Each year 20,000 of these are needed to guard the 76.2 mm propellers of a camera drone and guide their air, outdoors and in light knocks. Taking the rotor axis and the upper face of the drone's top plate as datum, the part passes an 80.6 mm hole in that 1.5 mm plate and another in a 2.5 mm bottom plate whose upper face is 26.5 mm down; three motor struts, 4.8 mm wide and flush with that face, cross the lower hole at 0, 120 and 240°, and three 1.6 mm motor leads lie side by side on the one at 0°. M3 threaded posts end under the top plate at 43.3 mm radius, at 120 and 240°, the plate's rim is at 47 mm, and the part must lift out upward with motor and leads in place.

A thin round shell in this number pays for an injection mould, and ABS takes light knocks. The bore tapers by 0.6° for release, from 78.1 mm at the top to 77.5 mm at the exit, so the blade tips have at least 0.65 mm when the duct is centred. With a 1.1 mm wall the skin still passes the 80.6 mm hole.

The shell ends 1.25 mm inside the bottom plate, with about 0.45 mm of play all round. The plate does not centre the lower end. It stops the shell from shifting further, but not the struck wall from bending inward. The blades run near the top, where the lip stiffens the shell and the tips have 0.9 mm; a knock test must show that this is enough. Notches 7.5 mm wide clear the struts. The one at 0° is taller, 2.45 mm above the strut, and open below, so the part lifts off over the leads.

A rounded lip, 92 mm across, stiffens the inlet. It is hollow underneath, to save weight and avoid a thick section. Two solid bosses carry the M3 screws, and with one rib at 0° they give three feet; the rest of the rim stands 0.8 mm clear, so it cannot rock. The screw heads sit in recesses, on 3.7 mm of solid plastic.

CAD program (CadQuery, mm):

```python
"""Duct."""

from math import cos, radians, sin, tan
import cadquery as cq

STRUT_STEP = 120
HEAD_H = 1.65
POST_L = 25
DUCT_POST_R = 43.3  # a post stands under each lip screw, with 1.4 of plate between its hole and the duct
BOTTOM_T = 2.5
TOP_T = 1.5
BORE_D, DRAFT = 77.5, 0.6  # at the exit; 78 where the blades run
BORE_R = BORE_D / 2
DUCT_WALL = 1.1
DUCT_DEPTH = TOP_T + POST_L + BOTTOM_T / 2
RIM_Z = 0.8  # the lip's rim stands clear of the plate
MOUTH_R = BORE_R + (DUCT_DEPTH + RIM_Z) * tan(radians(DRAFT))
LIP_R, LIP_H, LIP_ROUND = 46, 5.2, 3.2
SEAT_Z, SEAT_D = 3.7, 6.2
LIP_HOLE, BOSS_D, PIN_TAPER = 3.3, 7.8, 0.1
FOOT_RIB_W, FOOT_INSET = 1.2, 0.3  # the duct stands on its two bosses and one rib
DUCT_LEAD = 0.4  # lead-in on its lower edge
NOTCH_W, NOTCH_H, NOTCH_R, NOTCH_DRAFT = 7.5, 1.8, 0.5, 4  # over each strut
LEAD_NOTCH_W, LEAD_NOTCH_H = 5.5, 3.7  # for the motor leads


def polar(radius, angle):
    return radius * cos(radians(angle)), radius * sin(radians(angle))


LIP_HOLES = [polar(DUCT_POST_R, angle) for angle in (STRUT_STEP, -STRUT_STEP)]


def lip_pins(diameter, z, height):
    """A tapered pin at each lip screw, wider at the top."""
    pin = cq.Solid.makeCone(diameter / 2, diameter / 2 + PIN_TAPER, height)
    return (
        cq.Workplane("XY", origin=(0, 0, z))
        .pushPoints(LIP_HOLES)
        .eachpoint(lambda loc: pin.moved(loc), True)
    )


def duct_groove():
    # The hollow under the lip, broken by two solid bosses that bear the screws and by one rib
    section = (
        cq.Sketch()
        .push([((MOUTH_R + LIP_R) / 2, (RIM_Z + LIP_H - DUCT_WALL) / 2)])
        .trapezoid(LIP_R - MOUTH_R - 2 * DUCT_WALL, LIP_H - RIM_Z - DUCT_WALL, 90 - DRAFT)
        .reset()
        .vertices(">Y")
        .fillet(LIP_ROUND - DUCT_WALL)
        .reset()
    )
    rib = (
        cq.Workplane("YZ")
        .polyline([
            (-FOOT_RIB_W / 2, RIM_Z), (FOOT_RIB_W / 2, RIM_Z),
            (FOOT_RIB_W / 2 + PIN_TAPER, LIP_H), (-FOOT_RIB_W / 2 - PIN_TAPER, LIP_H),
        ])
        .close()
        .extrude(LIP_R)
    )
    return (
        cq.Workplane("XZ")
        .placeSketch(section)
        .revolve(360, (0, 0, 0), (0, 1, 0))
        .cut(lip_pins(BOSS_D, RIM_Z, LIP_H))
        .cut(rib)
    )


def duct_feet():
    # The bosses and the rib, where they reach below the lip's rim
    ring = cq.Workplane("XY").circle(LIP_R - FOOT_INSET).circle(MOUTH_R + FOOT_INSET).extrude(RIM_Z)
    rib = cq.Workplane("XY").box(LIP_R, FOOT_RIB_W, RIM_Z, centered=(False, True, False))
    return (
        cq.Workplane("XY")
        .pushPoints(LIP_HOLES)
        .circle(BOSS_D / 2)
        .extrude(RIM_Z)
        .union(rib)
        .intersect(ring)
    )


def duct_notch(angle, width, height):
    section = (
        cq.Sketch()
        .trapezoid(width, height, 90 - NOTCH_DRAFT)
        .vertices(">Y")
        .fillet(NOTCH_R)
        .reset()
    )
    return (
        cq.Workplane("YZ", origin=(BORE_R / 2, 0, height / 2 - DUCT_DEPTH))
        .placeSketch(section)
        .extrude(LIP_R - BORE_R / 2)
        .rotate((0, 0, 0), (0, 0, 1), angle)
    )


skin_r = BORE_R + DUCT_WALL
lip_lean = (LIP_H - RIM_Z) * tan(radians(DRAFT))

# The wall and the rolled lip
profile = (
    cq.Sketch()
    .polygon([
        (BORE_R, -DUCT_DEPTH), (skin_r - DUCT_LEAD, -DUCT_DEPTH), (skin_r, 2 * DUCT_LEAD - DUCT_DEPTH),
        (MOUTH_R + DUCT_WALL, RIM_Z), (LIP_R, RIM_Z),
        (LIP_R - lip_lean, LIP_H), (MOUTH_R + lip_lean, LIP_H), (BORE_R, -DUCT_DEPTH),
    ])
    .vertices(">Y")
    .fillet(LIP_ROUND)
    .reset()
)
duct = (
    cq.Workplane("XZ")
    .placeSketch(profile)
    .revolve(360, (0, 0, 0), (0, 1, 0))
    .cut(duct_groove())
    .union(duct_feet())
    .cut(lip_pins(LIP_HOLE, 0, SEAT_Z))
    .cut(lip_pins(SEAT_D, SEAT_Z, HEAD_H))
)

# A notch over each strut, and a taller one for the motor leads
for angle in range(0, 360, STRUT_STEP):
    duct = duct.cut(duct_notch(angle, NOTCH_W, NOTCH_H))
duct = duct.cut(duct_notch(0, LEAD_NOTCH_W, LEAD_NOTCH_H))

result = duct
```
